Three of these parts take up the play between a grinder's head and the hardened steel rails it slides on. That makes 18 a year.

Each lies in a wedge-shaped room between rail and head, 1,620 mm high and at least 80 mm wide. The room is 12 mm deep at its lower end and 28 mm at the top. At the top an M12 stud stands 48 mm from the rail's face and 112 mm high, with a lock nut of 10.8 mm at its foot. By this stud the fitter must be able to set the play 0.3 mm either way. When the head is at the bottom of its travel, the room's lower end is 15 mm above the machine's base.

Oil comes from one hole in the rail, on the part's centre line. As the head travels, the hole passes from 273 to 1,463 mm above the room's lower end.

The head's overhang presses on the upper half with up to 59 kN × 1,075 / 1,080 / 2 = 29 kN. The head moves at 9.2 mm/s at most.

A long wedge does this: it bears over its whole length, and a shift along the rail takes up the play. It grows from 12.2 to 28 mm over 1,595 mm, about 1 in 100.

At the top it runs on for 55 mm and ends in a lug 16 mm thick, with a 13.5 mm hole for the stud. One nut below the lug and one above it hold the setting. With the lock nut there are 33 mm of travel downwards and 30 mm upwards, which is 0.3 mm of play each way.

A wedge as long as the room can't use all of that. Set down by 33 mm, it hangs as far below the head, and strikes the base 18 mm before the head is at the bottom; only 15 mm are free, or 0.15 mm of play. So I leave off the lowest 25 mm, which keeps the part 15 + 25 − 33 = 7 mm clear of the base.

I mill it from continuous-cast GJL-300 bar, which runs well on hardened steel, relieve it, and scrape it to the rail. At 76 mm wide, its upper 810 mm carry 29,000 / (76 × 810) = 0.47 MPa on average.

An oil groove 8 mm wide and 2 mm deep runs from 250 to 1,450 mm up the room, so it misses the rail's hole only in the last 13 mm. Four cross grooves, 56 mm long, spread the oil and stop 10 mm short of the edges.

The model, in CadQuery:

```python
"""Taper gib. Tapers 1 in 100; two nuts on a stud set it by its lug, and a third locks the stud."""

import cadquery as cq

GIB_LENGTH = 1620  # of its room, from whose lower end all heights count
GIB_SHORT = 25  # left off below, so that the gib clears the base when it is set down
GIB_WIDTH = 76
GIB_THIN = 12
GIB_THICK = 28
GIB_STUD = 48
GIB_RISE = 55
GIB_LUG = 16
SLIDE_GROOVE = (8, 2)
SLIDE_GROOVE_ZS = (250, 1450)
STUD_CLEARANCE = 13.5


def gib_profile(start=0):
    """Thickness and height of a gib whose sliding face is at start."""
    foot = GIB_THIN + (GIB_THICK - GIB_THIN) * GIB_SHORT / GIB_LENGTH
    return [(start, GIB_SHORT), (start + foot, GIB_SHORT), (start + GIB_THICK, GIB_LENGTH), (start, GIB_LENGTH)]


def slide_grooves(length=56):
    """Oil grooves in x and z: one along the path of the rail's outlet, and four across."""
    (start, end), (width, depth) = SLIDE_GROOVE_ZS, SLIDE_GROOVE
    along = cq.Workplane("XZ").center(0, (start + end) / 2).slot2D(end - start, width, 90).extrude(-depth)
    across = (
        cq.Workplane("XZ")
        .pushPoints([(0, z) for z in range(start + 30, end, 380)])
        .slot2D(length, width)
        .extrude(-depth)
    )
    return along.union(across)


def gib_outline():
    lug = GIB_LENGTH + GIB_RISE
    return [*gib_profile()[:3], (GIB_THICK, lug), (GIB_STUD + 18, lug), (GIB_STUD + 18, lug + GIB_LUG), (0, lug + GIB_LUG)]


lug = GIB_LENGTH + GIB_RISE
result = (
    cq.Workplane("YZ")
    .polyline(gib_outline())
    .close()
    .extrude(GIB_WIDTH / 2, both=True)
    .edges(cq.selectors.NearestToPointSelector((0, GIB_THICK, lug)))
    .fillet(6)
    .cut(slide_grooves())
    .faces(">Z")
    .workplane(origin=(0, GIB_STUD, 0))
    .hole(STUD_CLEARANCE)
)
```
